Our robot takes its heading from two satellite antennas, and their bases must be level with each other. The rear one's base is 1,100 mm above the floor. The front one belongs over a 3 mm cover plate whose top is at 1,043 mm. Please bridge that difference.

The plate has a 16.5 mm hole on the antenna's axis and can be reached from below. The antenna weighs 0.4 kg. Its flat base is 72 mm across, with a central 5/8-11 UNC socket, 24 mm deep. Its cable plug hangs 54 mm off the axis, and the cable drops straight down from there. Someone may push the antenna sideways with 200 N, about 85 mm above the plate. It stands in the rain. 100 a year.

The difference is 1,100 - 1,043 = 57 mm, and that length is the one size that matters. A plain tube, turned from 6061 bar, gets both ends faced square in the lathe and so keeps the antenna upright. It is anodised against the rain.

The antenna's own socket can clamp everything. A 3 inch screw from below passes 3 mm of plate and 57 mm of post, and leaves 16 mm in the 24 mm socket. The bore is 16.5 mm, like the plate's hole, which clears the 15.9 mm screw.

The outside is 38 mm. A 200 N push at 85 mm makes 17 N m. The foot's face, 37 mm across inside the chamfer, has an area of 861 mm² and a section modulus of 4,780 mm³, so it takes 17,000 x 861 / 4,780, or about 3,100 N of clamping, to keep all of it down. That is only 21 MPa in the screw's 146 mm², which is little for a screw of this size. The cable's axis, 54 mm out, lies 35 mm outside the post. Both outer edges have a small chamfer.

CAD program (CadQuery, mm):

```python
"""Antenna post."""

import cadquery as cq

LEAD_IN = 0.5
ANTENNA_POST = 57
ANTENNA_POST_D = (16.5, 38)

(hole, d), c = ANTENNA_POST_D, LEAD_IN
result = (
    cq.Workplane("XY")
    .circle(d / 2)
    .circle(hole / 2)
    .extrude(ANTENNA_POST)
    .edges("%CIRCLE")
    .edges(cq.selectors.RadiusNthSelector(-1))
    .chamfer(c)
)
```
